- One of two lower longitudinal members in the front frame of a pipe crawler. 80 a year.
- Datum: the rear face of a steel ring, to which its front end is welded. Distances run rearward.
- A 20 mm square bar of the rear frame plugs into it, from 243 mm forward to 143 mm, and must come out again for service.
- Two M8 screws at 156 and 228 mm hold a roller bracket on its inboard side. They pass on into threads in the bar and lock the joint.
- The roller stands 90 mm behind the ring. It pushes up with 0.7 kN and inboard with 0.6 kN.
- Wet, dirty pipes; painted with the frame.

A socket for a 20 mm bar that is also a beam is simply a square tube. I choose 25 x 25 x 2 mm in S235: it welds to the ring, needs only a saw and a drill, and its 21 mm inside leaves 1 mm for the bar to slide. The screws draw the bar against the inboard wall, so that play doesn't rattle.

The worst section is at the ring, 90 mm from the roller's line of force. The moments are 63 and 54 N m about the two axes, which together make about 90 MPa at a corner, well under the steel's 235 MPa.

The length is 243 mm, so the bar is held over 100 mm. Two 9 mm holes go through the inboard wall only, 15 and 87 mm from the open end. The outboard wall stays whole, because the threads are in the bar.

The model, in build123d:

```python
"""Lower tube. X runs forward from the open rear end, at 0, to the ring's rear face, at 243; -Y is inboard."""

from build123d import *

CLEAR = {4: 4.5, 5: 5.5, 6: 6.6, 8: 9, 10: 11, 12: 13}
HEAD_X = 62
RING_T = 10
RING_X = HEAD_X + RING_T
TUBE = 25
TUBE_WALL = 2
JOINT_X = -315
PLUG_SCREWS = (-228, -300)
DOWN = (Align.CENTER, Align.CENTER, Align.MAX)


def drilled(d, depth):
    Cylinder(d / 2, depth, align=DOWN, mode=Mode.SUBTRACT)


def facing(origin, z_dir, x_dir=None):
    return Location(Plane(origin, x_dir=x_dir, z_dir=z_dir))


TUBE_L = -RING_X - JOINT_X
TUBE_CORNER = 4
length = TUBE_L
screws = PLUG_SCREWS

with BuildPart() as rail:
    with BuildSketch(Plane.YZ):
        RectangleRounded(TUBE, TUBE, TUBE_CORNER)
        RectangleRounded(TUBE - 2 * TUBE_WALL, TUBE - 2 * TUBE_WALL, TUBE_CORNER - TUBE_WALL, mode=Mode.SUBTRACT)
    extrude(amount=length)
    for x in screws:
        with Locations(facing((x - JOINT_X, -TUBE / 2, 0), (0, -1, 0))):
            drilled(CLEAR[8], TUBE / 2)

result = rail.part
```
